This upright guides the focusing arm of a plate reader, whose farther lens hangs 140 mm in front of the rail's mounting face and loads the arm with up to 5 N. From the middle of its foot, it stands on a 6 mm deck with M4 × 12 screws from below at x = ±10 mm and 4 mm dowels, 12 mm long, at x = ±19; its front takes a profile rail 12 mm wide and 75 long, with M3 screws at heights of 13.5, 38.5 and 63.5 mm, and a slotted sensor with M3 screws at x = ±12, height 83. The lens may shift only a few hundredths of a millimetre under load, and 800 columns are made a year.

Squareness counts for more than strength here: a lean of 0.1° moves the far lens 140 × tan 0.1° = 0.24 mm. I therefore mill the column from an aluminium block, with the rail's face and the foot cut in one set-up. A bent bracket would need adjusting.

The section is 48 × 12 mm. The width leaves 3 mm of metal outside each dowel, and the thickness 4 mm on each side of an M4 thread. With 5 N at 140 mm, the top turns by 700 × 94 / (69,000 × 6,912) = 0.00014 rad, which is 0.02 mm at the lens.

The height of 94 mm leaves 11 mm above the sensor's screws. The M3 threads go right through, so there are no blind holes in the front. In the foot, the M4 threads are 9 mm deep and the dowel holes, reamed to 3.97 mm for a press fit, 8 mm.

CAD program (OpenSCAD, mm):

```openscad
// Focus column.

$fn = 96;

PLATE_T = 6;
BAR_H = 100;
BASE = 107;  // BASE, DECK, Z_SENSOR_Z and Z_RAIL_Z are heights in the whole reader; the column's foot stands at DECK
UNDER_DECK = BASE + BAR_H;
DECK = UNDER_DECK + PLATE_T;
DOWEL = 4;
RAIL_PITCH = 25;
Z_RAIL_L = 75;
SENSOR_PITCH = 24;
Z_SENSOR_Z = 296;
Z_RAIL_Z = 251.5;
COLUMN_W = 48;
COLUMN_T = 12;
COLUMN_H = 94;
COLUMN_PITCH = 20;
COLUMN_DOWELS = 38;
PITCH = 0.7;  // M4
PRESS = 0.03;
eps = 0.01;

function pair(pitch, x = 0, y = 0) = [[x - pitch / 2, y], [x + pitch / 2, y]];

function rail_holes(length) =
    [for (k = [0 : floor(length / RAIL_PITCH) - 1]) RAIL_PITCH * (k + 0.5) - length / 2];

// Holes going up from z = 0.
module holes(points, d, depth) {
    for (p = points)
        translate([p[0], p[1], -eps])
            cylinder(d = d, h = depth + eps);
}

// Blind thread, with the tap drill running on beyond it.
module tapped(points, d, depth) {
    holes(points, d, depth);
    holes(points, d - PITCH, depth + 2 * PITCH);
}

module column() {
    difference() {
        translate([-COLUMN_W / 2, -COLUMN_T / 2, 0])
            cube([COLUMN_W, COLUMN_T, COLUMN_H]);

        // rail and sensor screws, through the thickness
        translate([0, COLUMN_T / 2, 0])
            rotate([90, 0, 0])
                holes(concat([for (s = rail_holes(Z_RAIL_L)) [0, Z_RAIL_Z - DECK + s]],
                             pair(SENSOR_PITCH, 0, Z_SENSOR_Z - DECK)),
                      3, COLUMN_T + eps);

        // screws and dowels in the foot
        tapped(pair(COLUMN_PITCH), 4, 9);
        holes(pair(COLUMN_DOWELS), DOWEL - PRESS, 8);
    }
}

column();
```
